- Clamps a propeller on a motor that turns anticlockwise, seen from above.
- Datum: the top of the washer on the propeller's hub, on the axis.
- Washer: 9 mm across, 3.2 mm hole.
- Motor shaft below: M3 right-hand thread, from 1.8 to 11.4 mm under the datum.
- Other propellers have taller hubs, which lift the datum by up to 3.7 mm. It must hold these too.
- The hub settles a little in use, and the clamp must follow it down.
- Up to 38,480 rpm, with hard electrical braking that tries to unscrew it.
- Removed at the field with a small hand tool.
- 2,000 a year.

A nut and a stud in one piece leave one part fewer to lose in the grass. I turn it from 7075 hexagon bar: what remains of the flats, 5 mm apart and 2 mm high, takes a spanner with no milling. Above them it closes to a rounded nose, 5 mm over the washer.

The M3 shank is 10 mm long. It engages by 8.2 mm on the standard hub and by 4.5 mm on the tallest, and never reaches the thread's end. The top 1 mm of the shank has no thread. Its thread therefore stops 0.8 mm above the shaft, and the spinner can still draw down as the hub settles.

Drag on an anticlockwise propeller tightens the right-hand thread, but braking reverses that. A 1.2 mm cross hole, 8.2 mm down the shank, therefore holds a nylon locking pellet. It runs from one side to the axis only, to leave metal behind it, and stays inside the shaft with the tallest hub too.

CAD program (FreeCAD, mm):

```python
"""Spinner. Turned from hexagon bar: what is left of the flats takes a 5 mm spanner."""

import math

import FreeCAD as App
import Part
from FreeCAD import Vector

SPINNER_AF = 5
SPINNER_D = 5.6
SPINNER_H = 5
SPINNER_SHANK = 10
SPINNER_BAND = 2  # high enough for a spanner
SPINNER_NOSE, SPINNER_FLANK_R, SPINNER_TIP_R = Vector(0.9, 0, 4.65), 7, 1.3
PELLET_D = 1.2
PELLET_FLOOR = 0
PELLET_Z = 1.8 - SPINNER_SHANK
PELLET_SEAT = Vector(PELLET_FLOOR, 0, PELLET_Z)


def radius_arc(start, end, radius):
    """The short arc in the XZ plane that bulges to the right on the way from start to end."""
    chord = end - start
    sagitta = radius - math.sqrt(radius**2 - (chord.Length / 2) ** 2)
    side = Vector(chord.z, 0, -chord.x).normalize()
    middle = (start + end) * 0.5 + side * sagitta
    return Part.Arc(start, middle, end).toShape()


points = [
    Vector(0, 0, SPINNER_H),
    Vector(0, 0, -SPINNER_SHANK),
    Vector(1.1, 0, -SPINNER_SHANK),
    Vector(1.5, 0, 0.4 - SPINNER_SHANK),
    Vector(1.5, 0, 0),
    Vector(SPINNER_D / 2, 0, 0),
    Vector(SPINNER_D / 2, 0, SPINNER_BAND),
]
edges = [Part.LineSegment(a, b).toShape() for a, b in zip(points, points[1:])]
edges.append(radius_arc(points[-1], SPINNER_NOSE, SPINNER_FLANK_R))
edges.append(radius_arc(SPINNER_NOSE, points[0], SPINNER_TIP_R))
profile = Part.Face(Part.Wire(edges))
part = profile.revolve(Vector(0, 0, 0), Vector(0, 0, 1), 360)

corner_r = SPINNER_AF / 2 / math.cos(math.radians(30))
corners = [
    Vector(
        corner_r * math.cos(math.radians(60 * i)),
        corner_r * math.sin(math.radians(60 * i)),
        -(SPINNER_SHANK + 1),
    )
    for i in range(6)
]
hexagon = Part.Face(Part.makePolygon(corners + corners[:1]))
bar = hexagon.extrude(Vector(0, 0, 2 * (SPINNER_SHANK + 1)))
part = part.common(bar)

pellet = Part.makeCylinder(PELLET_D / 2, SPINNER_D, PELLET_SEAT, Vector(1, 0, 0))
part = part.cut(pellet).removeSplitter()

result = part
Part.show(result)
```
